Design the corner piece that carries a small robot's forearm from its elbow joint. The elbow axis x and forearm axis z cross squarely at the origin.

- From +x comes the elbow's output spigot, Ø66.46, ending at x = 35.7. A Ø75 housing turns past from x = 43.35. The spigot has twelve radial M3 threads at x = 38.85, every 30° from 15° (from −z towards +y), but the first at 10°.
- From +z comes the forearm tube's spigot, Ø54.46, ending at z = 40.2; its Ø62.4 lip starts at z = 47.85. Eight radial M3 threads lie at z = 43.35, every 45° from 22.5° (from +x towards +y), but the first at 17.5°.
- Cover bands need seats of Ø72 and Ø60 over the spigots.

Wires with plugs pass through. The elbow drives with up to 28 N m; a slipping brake may reach 69 N m. We need 2,000 a year.

Two collars at right angles and a hollow corner cannot be turned, and milling the inside round the corner is slow. At 2,000 a year I die cast it in A380.

Two straight cores, drafted 1.2°, enter through the collars and meet inside, so the wires get an open way. The outside swings through circles from Ø74.4 to Ø62.4, drawn in by 1.5 mm of radius halfway. The wall of the bend is about 4 mm at its thinnest.

Both collars are cast with 0.6 mm of stock outside and about 1 mm inside, and machined, since the spigots need bores of Ø66.5 and Ø54.5. That leaves 2.75 mm under the band seats. Countersunk holes keep the screw heads below the bands. The smaller collar is the weakest section: with its holes taken off it has about 5,600 mm³, so 69 N m gives 12 MPa, low for this alloy.

The part in CadQuery (millimetres):

```python
"""Elbow bend."""

import math
import cadquery as cq

FOREARM_OFFSET = 27  # forearm beside axis 1
CLEAR = {2: 2.4, 2.5: 2.9, 3: 3.4, 4: 4.5, 6: 6.6}
SUNK_HEAD = {3: 5.6, 4: 7.5}  # DIN 965
SINK = 0.1  # a sunk head lies this far down, and has a land as high
ODD_SCREW = 5  # one screw of each connection stands so many degrees off its place: the holes meet in one position only
GAP = 0.35  # collar to the next housing
RUN_OUT = 0.8  # the seats of band and spigot go on behind the shoulder
NECK = 0.6  # ports and tube ends are this much under the barrel's diameter
LEDGE = 1.1  # in a collar, where the spigot seats
DRAFT = 1.2
STOCK = 0.6


def tan(angle):
    return math.tan(math.radians(angle))


def polar(radius, angle):
    return radius * math.cos(math.radians(angle)), radius * math.sin(math.radians(angle))


class Module:
    """One size of joint. Its origin lies where the axes of barrel and side port cross; the output is at -z, the cap at +z, the port at +x."""

    def __init__(m, name, barrel, joint):
        m.name = name
        m.d, m.front, m.port, m.band = barrel  # diameter, front face, port's shoulder, collar's length
        m.spigot, m.screw, m.screws = joint  # spigot diameter, screw, screws
        m.r = m.d / 2
        m.collar = m.d - 3
        m.sunk = SUNK_HEAD[m.screw] + 5 * SINK
        m.screw_at = m.sunk / 2 + SINK - RUN_OUT  # from the collar's shoulder: as far from its free edge as the band hides
        m.z_face = -m.front - GAP - m.band


LARGE = Module("Large", barrel=(90, 60.5, 50.5, 8.5), joint=(80, 4, 12))
MEDIUM = Module("Medium", barrel=(75, 49.5, 43, 6.5), joint=(66.5, 3, 12))
SMALL = Module("Small", barrel=(63, 42, 36.5, 6.5), joint=(54.5, 3, 8))
BEND_X = LARGE.port - LARGE.z_face + MEDIUM.z_face - FOREARM_OFFSET  # forearm's axis to the larger collar
BEND_Z = 41  # elbow's axis to the smaller collar
BEND_WAIST = 1.5
BEND_WALL = 4


def turned(corners):
    """A turned outline of points (r, z), revolved about z."""
    return cq.Workplane("XZ").polyline(corners).close().revolve(360, (0, 0, 0), (0, 1, 0))


def spaced(count, start=0):
    return [start + 360 * k / count for k in range(count)]


BEND_COLLARS = (
    (MEDIUM, cq.Location((BEND_X, 0, 0), (0, 1, 0), 90)),
    (SMALL, cq.Location((0, 0, BEND_Z))),
)


def screw_holes(m):
    """The countersunk holes of a connection's screws, in the collar's frame."""
    outside, sunk, clear = (m.collar + SINK) / 2, m.sunk / 2, CLEAR[m.screw] / 2
    hole = (
        cq.Workplane("XZ")
        .polyline([
            (outside, m.screw_at),
            (outside, m.screw_at + sunk),
            (outside - sunk + clear, m.screw_at + clear),
            (outside - 5, m.screw_at + clear),
            (outside - 5, m.screw_at),
        ])
        .close()
        .revolve(360, (0, m.screw_at, 0), (1, m.screw_at, 0))
    )
    first, *others = spaced(m.screws, 180 / m.screws)
    return [hole.rotate((0, 0, 0), (0, 0, 1), angle) for angle in [first - ODD_SCREW, *others]]


def collar_stock(m):
    """What is machined off a cast collar."""
    end = m.band + 2 * STOCK
    return turned([
        (0, -RUN_OUT), (m.spigot / 2, -RUN_OUT), (m.spigot / 2, m.band), (m.collar / 2, m.band),
        (m.collar / 2, -RUN_OUT), (m.r + 1, -RUN_OUT), (m.r + 1, end), (0, end),
    ])


def cast_collar(m):
    return cq.Workplane("XY").circle(m.collar / 2 + STOCK).extrude(m.band + STOCK)


def port_core(m, depth):
    """The drafted core that enters through a collar."""
    end, bore = m.band + STOCK, m.spigot / 2 - LEDGE
    return turned([(0, -depth), (bore - depth * tan(DRAFT), -depth), (bore + end * tan(DRAFT), end), (0, end)])


def bend_loft(wall):
    """A loft of circles that swing round the bend's inner corner, from the elbow's size to the forearm tube's."""
    sections = []
    for angle in range(0, 91, 15):
        cos, sin = polar(1, angle)
        large, small = MEDIUM.r - NECK / 2, SMALL.r - NECK / 2
        radius = large + (small - large) * angle / 90 - 2 * BEND_WAIST * sin * cos
        centre = (BEND_X - (BEND_X - small + radius) * sin, 0, BEND_Z - (BEND_Z - large + radius) * cos)
        plane = cq.Plane(origin=centre, xDir=(sin, 0, cos), normal=(-cos, 0, sin))
        sections.append(cq.Workplane(plane).circle(radius - wall).val())
    return cq.Workplane(obj=cq.Solid.makeLoft(sections))


def bend_skin():
    skin = bend_loft(0)
    for m, collar in BEND_COLLARS:
        skin = skin.union(cast_collar(m).val().moved(collar))
    return skin


def bend_cores():
    """The two straight cores that enter through the collars"""
    first, second = [port_core(m, 80).val().moved(collar) for m, collar in BEND_COLLARS]
    return cq.Workplane(obj=first).union(second)


def bend_hollow():
    """What the cores may take away"""
    hollow = bend_loft(BEND_WALL)
    for m, collar in BEND_COLLARS:
        mouth = cq.Workplane("XY").circle(m.r - 3).extrude(m.band + STOCK)
        hollow = hollow.union(mouth.val().moved(collar))
    return hollow


room = bend_cores().intersect(bend_hollow())
part = bend_skin().cut(room)
for m, collar in BEND_COLLARS:
    part = part.cut(collar_stock(m).val().moved(collar))
    for hole in screw_holes(m):
        part = part.cut(hole.val().moved(collar))

result = part
```
